Design the large wheel of the first gear stage in a small boat drive, five a year. It should run quietly and without grease. Distances run forward from the shoulder on its shaft.

- Driver: a brass pinion of 10 teeth, module 1, profile shift +0.4, at 6,300 rpm. Its axis is 22.5 mm away and its teeth lie from 5.3 to 13.3. The reduction is 3.5.
- Pinion torque: 0.032 N m, briefly 0.056.
- Shaft: 4.96 mm across for 12 mm, with a 1.5 mm cross hole at 3.15 for a spring pin 12 mm long.
- Next to it, 21 mm from the shaft's axis on the side away from the pinion, lies another gear. Its 14 mm hub ends at 5.3.
- A fixed plate stands at 13.3. In it, round the shaft, is a bronze bush of 8 mm outside diameter, which may take light end thrust.

Quiet, dry running against brass at π × 0.010 × 105 = 3.3 m/s suits acetal. The load is small: 0.056 / 0.005 = 11 N at most, about 5 MPa at the root of a tooth 6 mm wide.

The wheel has 35 teeth with a shift of −0.4, which keeps the 22.5 mm centres. It is turned and then hobbed.

The teeth start at 6.3 mm, so they pass the neighbouring hub with 1 mm to spare, and end 1 mm short of the plate. A 14 mm hub fills the length behind them. In front, a nose 7.5 mm across and 0.8 mm high can touch only the bush, and stands 0.2 mm off it.

A set screw would creep loose in acetal, so the spring pin drives it. At the peak of 0.2 N m the pin presses each side of the hub with 200 / (2 × 4.24) = 24 N on 5.3 mm², or 4.5 MPa on average.

The model, in build123d:

```python
"""Layshaft wheel. The shoulder on its shaft is z = 0, and forward is -z."""

from math import acos, cos, degrees, pi, radians, sin, tan
from build123d import *

HIGH = (Align.CENTER, Align.CENTER, Align.MAX)
SIDES = (1, -1)  # the two flanks of a tooth
LEAD_IN = 0.4
END_PLAY = 0.1
HUB_D, NOSE_D = 14, 7.5  # the nose can touch only the bush in the plate
BACK_Y = 31
LAY_WHEEL = (1, 35, -0.4)
BACKLASH = 0.05
LAY_PINION_W = 7.5
LAY_W = 6
LAY_BOSS_H = 0.8
LAY_SEAT_D = 5
CROSS_PIN_D = 1.5
CASE_FLOOR = 8
POCKET_DEPTH = 21
FLOOR_Y = BACK_Y + CASE_FLOOR
PLATE_FACE_Y = FLOOR_Y + POCKET_DEPTH
LAY_PINION_Y = FLOOR_Y + 2 * END_PLAY
LAY_HUB_Y, LAY_END_Y = LAY_PINION_Y + LAY_PINION_W, PLATE_FACE_Y - 2 * END_PLAY
LAY_HUB_L = LAY_END_Y - LAY_HUB_Y - LAY_W - LAY_BOSS_H


def polar(r, angle):
    return r * cos(radians(angle)), r * sin(radians(angle))


def gear_outline(module, teeth, shift):
    """Involute teeth of 20 degrees, the first on +x."""
    pressure, pitch = radians(20), module * teeth / 2
    base, tip, root = pitch * cos(pressure), pitch + module * (1 + shift), pitch - module * (1.25 - shift)

    def half_tooth(r):
        roll = acos(min(base / r, 1))
        return degrees((module * (pi / 2 + 2 * shift * tan(pressure)) - BACKLASH) / (2 * pitch) + tan(pressure) - pressure - tan(roll) + roll)

    foot = max(base, root)
    flank = (foot, (2 * foot + tip) / 3, tip)
    with BuildSketch() as outline:
        with BuildLine():
            for k in range(teeth):
                middle, following = 360 * k / teeth, 360 * (k + 1) / teeth
                for side in SIDES:
                    ThreePointArc(*[polar(r, middle + side * half_tooth(r)) for r in flank])
                    if root < foot:
                        Line(*[polar(r, middle + side * half_tooth(foot)) for r in (root, foot)])
                Line(*[polar(tip, middle + side * half_tooth(tip)) for side in SIDES])
                Line(polar(root, middle + half_tooth(foot)), polar(root, following - half_tooth(foot)))
        make_face()
    return outline.sketch


def rims(part, z, radius):
    """The circular edges of that radius at height z."""
    return part.edges().filter_by(GeomType.CIRCLE).filter_by(lambda e: abs(e.radius - radius) < 0.001 and abs(e.arc_center.Z - z) < 0.001)


with BuildPart() as wheel:
    extrude(Pos(0, 0, -LAY_HUB_L) * gear_outline(*LAY_WHEEL), -LAY_W)
    Cylinder(HUB_D / 2, LAY_HUB_L, align=HIGH)
    Cylinder(NOSE_D / 2, LAY_END_Y - LAY_HUB_Y, align=HIGH)
    Hole(LAY_SEAT_D / 2)
    chamfer(rims(wheel, 0, LAY_SEAT_D / 2), LEAD_IN)
    with Locations((0, 0, -LAY_HUB_L / 2)):
        Cylinder(CROSS_PIN_D / 2, 2 * HUB_D, rotation=(0, 90, 0), mode=Mode.SUBTRACT)

result = wheel.part
```
